A model car's motor drives its gearbox through this gear. The motor's pinion has 17 teeth of module 0.6 and a 20° pressure angle, and sits 24.3 mm from the gear's axis.

Take the end face of the gearbox snout as zero, positive away from the gearbox. The snout is 15 mm across, with a 5 x 10 x 4 bearing flush in its end. The pinion's teeth cover -2.5 to +4.3 mm. The shaft is 5 mm. A loose cross pin, 2 mm by 10 mm long, is centred at +1.7 mm; it drives the gear, and nothing else holds it in. A cup 11 mm across stops the gear at +4.5 mm. The cover leaves a space 41.6 mm in diameter.

Torque peaks at 0.75 N m, and speed at 5,300 rpm. It is greased, indoors, and should run quietly. Twelve a year.

The centre distance settles the teeth: 2 x 24.3/0.6 = 81, less 17, leaves 64. The tooth force is 0.75/0.0192 = 39 N. Over a 6 mm face that bends the teeth to about 26 MPa, which acetal stands, and it runs quietly. At twelve a year I turn the blank, mill the slot and hob the teeth.

The rim runs from -2 to +4 mm, so it reaches back over the snout. A 17 mm recess clears the snout by 1 mm all round and keeps the teeth close to the bearing. A small collar, 6.4 mm across, faces only the bearing's inner ring.

The pin lies in a slot 12 mm long and 2.1 mm wide, closed at both ends, so the gear itself keeps the pin in. The pin presses on the slot's sides with about 20 MPa. The gear slides off once the cup is removed.

The model, in CadQuery:

```python
"""Spur gear. z runs along the shaft, away from the gearbox; the end face of the snout is at z = 41."""

import math
import cadquery as cq

PLAY = 0.2
SPUR_MODULE = 0.6
SPUR_TEETH = 64
SPUR_BACKLASH = 0.06
PRESSURE_ANGLE = 20
PIN_SLOT = (12, 2.1)  # the closed slot in a hub that shuts its pin in: length, width
SHAFT_D = 5
SNOUT_END, SNOUT_D = 41, 15
WHEEL_HUB_START, WHEEL_HUB_END, WHEEL_HUB_D = SNOUT_END + PLAY, 45.5, 11  # the gear's hub: from, to, diameter
WHEEL_FACE = WHEEL_HUB_START + 0.5
WHEEL_SLOT_FLOOR = WHEEL_FACE + PIN_SLOT[1]
SPUR_SPAN = (39, 45)
SPUR_RECESS_D = SNOUT_D + 2


def rod(a, b, d):
    """A cylinder about z from height a to b."""
    return cq.Workplane("XY", origin=(0, 0, a)).circle(d / 2).extrude(b - a)


def polar(radius, degrees):
    return radius * math.cos(math.radians(degrees)), radius * math.sin(math.radians(degrees))


def involute(base, radius):
    angle = math.acos(min(base / radius, 1))
    return math.tan(angle) - angle


def spur_outline(teeth, z):
    """Involute teeth, the first on +x."""
    pitch = SPUR_MODULE * teeth / 2
    base, root, tip = pitch * math.cos(math.radians(PRESSURE_ANGLE)), pitch - 1.25 * SPUR_MODULE, pitch + SPUR_MODULE
    half = lambda r: math.degrees((math.pi * SPUR_MODULE / 2 - SPUR_BACKLASH) / (2 * pitch) + involute(base, pitch) - involute(base, r))
    middle = (root + tip) / 2
    step = 360 / teeth
    sketch = cq.Workplane("XY", origin=(0, 0, z)).moveTo(*polar(root, half(root) - step))
    for k in range(teeth):
        a = step * k
        sketch = (
            sketch.lineTo(*polar(root, a - half(root)))
            .threePointArc(polar(middle, a - half(middle)), polar(tip, a - half(tip)))
            .lineTo(*polar(tip, a + half(tip)))
            .threePointArc(polar(middle, a + half(middle)), polar(root, a + half(root)))
        )
    return sketch.close()


SHAFT_BORE, RING_COLLAR = SHAFT_D + 0.06, 3.2  # a collar of this radius bears on a bearing's inner ring only


def pin_slot(start, floor):
    """The slot along y that takes a hub pin."""
    return cq.Workplane("XY", origin=(0, 0, start)).slot2D(*PIN_SLOT, angle=90).extrude(floor - start)


start, end = SPUR_SPAN
result = (
    spur_outline(SPUR_TEETH, start)
    .extrude(end - start)
    .cut(rod(start, WHEEL_FACE, SPUR_RECESS_D))
    .union(rod(WHEEL_FACE, WHEEL_HUB_END, WHEEL_HUB_D))
    .union(rod(WHEEL_HUB_START, WHEEL_FACE, 2 * RING_COLLAR))
    .cut(rod(WHEEL_HUB_START, WHEEL_HUB_END, SHAFT_BORE))
    .cut(pin_slot(WHEEL_HUB_START, WHEEL_SLOT_FLOOR))
)
```
